A 250 ml conical flask, 85 mm across its belly and 145 mm high, has to stay put on a platform that swirls at up to 400 rpm, and has to go in and come out by hand, straight up and down, with no more than about 50 N. This part holds it: one M5 countersunk screw on the flask's axis fixes it to the flat platform through a 68 mm plate, 2 mm thick, on which the flask stands and which lies on this part; below the plate the screw's head is still 7.2 mm across, and its last 0.6 mm lies in a 14 mm dimple round the platform's M5 thread. Full, the flask weighs 0.36 kg and pulls sideways with 6 N; the chamber reaches 80 °C, spills and 70% ethanol wet everything, the clamp may be autoclaved, and 800 are needed a year.

Holding a flask down and letting it go by hand calls for springs that snap over its belly. Four fingers, 16 mm wide, are cut in one cross from 0.5 mm stainless spring strip, round a 60 mm disc, and bent up 43 mm from the centre.

Each finger stands upright just outside the belly, where it takes the sideways pull, then leans in to a knee 42 mm up that presses on the cone. Above the knee it flares out to guide the flask in. The shape is that on a seated flask; the fingers are folded 3° further, so they press with 2 to 3 N each.

When the belly passes, a finger takes about 9 N: 9 × 42 / (16 × 0.5² / 6) = 570 MPa, well below the strip's 1,400. The push is estimated at 34 N, to be tested.

Bends have an inside radius of 2 mm, four thicknesses, so that hard strip doesn't crack when bent across the grain. Along the grain it needs a larger radius, and a cross cut square to the strip would have two fingers bent that way. So the blank is cut at 45° to the rolling direction, and a trial bend must show that it holds. The 8 mm centre hole clears the screw's head.

Each finger ends 71 mm up, where hands reach in for the flasks, and square corners of 0.5 mm strip can cut there. So both corners of each tip are rounded to a radius of 4 mm, and all edges are deburred on the flat blank, before it is bent.

CAD program (build123d, mm):

```python
"""Flask clamp."""

from build123d import *

UP = (0, 0, 1)
ON_FOOT = (Align.CENTER, Align.CENTER, Align.MIN)
CUT = Mode.SUBTRACT
CLAMP_T, CLAMP_W, TIP_R = 0.5, 16, 4  # hands reach in past the tips: their corners are rounded, and all edges deburred
FINGER = [(43.2, 0.25), (43.2, 19), (36.4, 42), (48, 71)]  # root, belly, knee and tip, for a 250 ml conical flask (ISO 1773, 85 x 145)
CLAMP_HOLE = 8.4


def on(point, way=UP):
    """The place at a point whose z runs along a way."""
    return Plane(point, z_dir=way).location


def rod(d, z, points=((0, 0, 0),), mode=Mode.ADD):
    """Upright cylinders between two heights."""
    with Locations(*[(x, y, min(z)) for x, y, _ in points]):
        Cylinder(d / 2, abs(z[1] - z[0]), align=ON_FOOT, mode=mode)


def holes(d, points, way=UP, reach=12):
    """Holes that reach to both sides of their points."""
    with Locations(*[on(p, way) for p in points]):
        Cylinder(d / 2, 2 * reach, mode=CUT)


def bent(plane, points, t, span, r=None):
    """A bent sheet whose middle runs through the points, between two offsets of the plane. The inside radius is r, or t if none is given."""
    with BuildPart() as part:
        with BuildSketch(plane.offset(span[0])):
            with BuildLine():
                FilletPolyline(*points, radius=(r or t) + t / 2)
            trace(line_width=t)
        extrude(amount=span[1] - span[0], dir=plane.z_dir)
    return part.part


with BuildPart() as part:
    for plane in (Plane.XZ, Plane.YZ):
        add(bent(plane, [(-r, z) for r, z in FINGER[::-1]] + FINGER, CLAMP_T, (-CLAMP_W / 2, CLAMP_W / 2), 4 * CLAMP_T))
    rod(60, (0, CLAMP_T))
    holes(CLAMP_HOLE - 0.4, [(0, 0, 0)])
    fillet(part.edges().filter_by_position(Axis.Z, FINGER[-1][1] - 0.01, FINGER[-1][1] + 0.01), TIP_R)

result = part.part
```
